A lifting column stands on the back edge of a tank, with a loaded arm reaching forward from it. The arm puts 430 N m into the column. Two stays, one behind each upright, must lead this into the steel base below.

Each stay bears on one flat vertical plane, 60 mm wide. Heights from the floor, all on the stay's centreline:
- Base post: M10 through-bolts at 545 and 700.
- Column upright: M8 threads at 850 and 1,055.

The back cover's cut-out starts at 518.5. Sensor leads cross about 43 mm behind the bearing plane. The place gets splashed now and then. Forty stays a year, for 20 machines. Assume that the stays take the whole moment.

Each stay takes 215 N m, bending it out of its own plane. A flat 60 x 5 strap has a section modulus of only 250 mm³ and would see over 800 MPa. So I fold the edges back into a channel: 60 wide, 40 deep, 5 mm thick. At the upper M10 hole, the weakest section, this gives about 3,520 mm³ and 61 MPa, fold radii included.

The 40 mm legs point away from the column and stay 3 mm clear of the leads. The web is the flat face that bears on post and upright.

S235 is laser-cut with its four holes, two of 11 mm and two of 9, then folded and painted. The stay is 560 mm long, from 520 to 1,080, which leaves 25 mm beyond the outermost hole at each end.

CAD program (build123d, mm):

```python
"""Column stay, lying along x: x = 0 is its lower end, 520 above the floor; z = 0 is the bearing plane, and the legs point to +z."""

from build123d import *

X = Vector(1, 0, 0)
Z = Vector(0, 0, 1)
CUT = Mode.SUBTRACT
CLEAR = {3: 3.4, 4: 4.5, 5: 5.5, 6: 6.6, 8: 9, 10: 11}
STAY_T, STAY_DEPTH, STAY_Z, STAY_L, STAY_BOLT_Z, STAY_NUT_Z = 5, 40, 520, 560, (545, 700), (850, 1055)


def outline(points, plane=Plane.XY):
    """A closed sketch through points (x, y) or (x, y, corner radius)."""
    with BuildSketch(plane) as sketch:
        with BuildLine():
            Polyline(*[p[:2] for p in points], close=True)
        make_face()
        for x, y, radius in [p for p in points if len(p) == 3]:
            fillet(sketch.vertices().sort_by_distance((x, y, 0))[0], radius)
    return sketch.sketch


def bosses(d, points, way, length, mode=Mode.ADD):
    with Locations(*[Plane(p, z_dir=way) for p in points]):
        Cylinder(d / 2, length, align=(Align.CENTER, Align.CENTER, Align.MIN), mode=mode)


def drilled(d, points, way, depth):
    bosses(d, points, way, depth, CUT)


def channel(width, left, right, t, plane):
    """Section of a sheet folded to a U, outside sizes."""
    w = width / 2
    return outline([(-w, left), (-w, 0, 2 * t), (w, 0, 2 * t), (w, right), (w - t, right), (w - t, t, t), (t - w, t, t), (t - w, left)], plane)


with BuildPart() as piece:
    extrude(channel(60, STAY_DEPTH, STAY_DEPTH, STAY_T, Plane.YZ), STAY_L, dir=X)
    drilled(CLEAR[10], [(z - STAY_Z, 0, 0) for z in STAY_BOLT_Z], Z, STAY_T)
    drilled(CLEAR[8], [(z - STAY_Z, 0, 0) for z in STAY_NUT_Z], Z, STAY_T)

result = piece.part
```
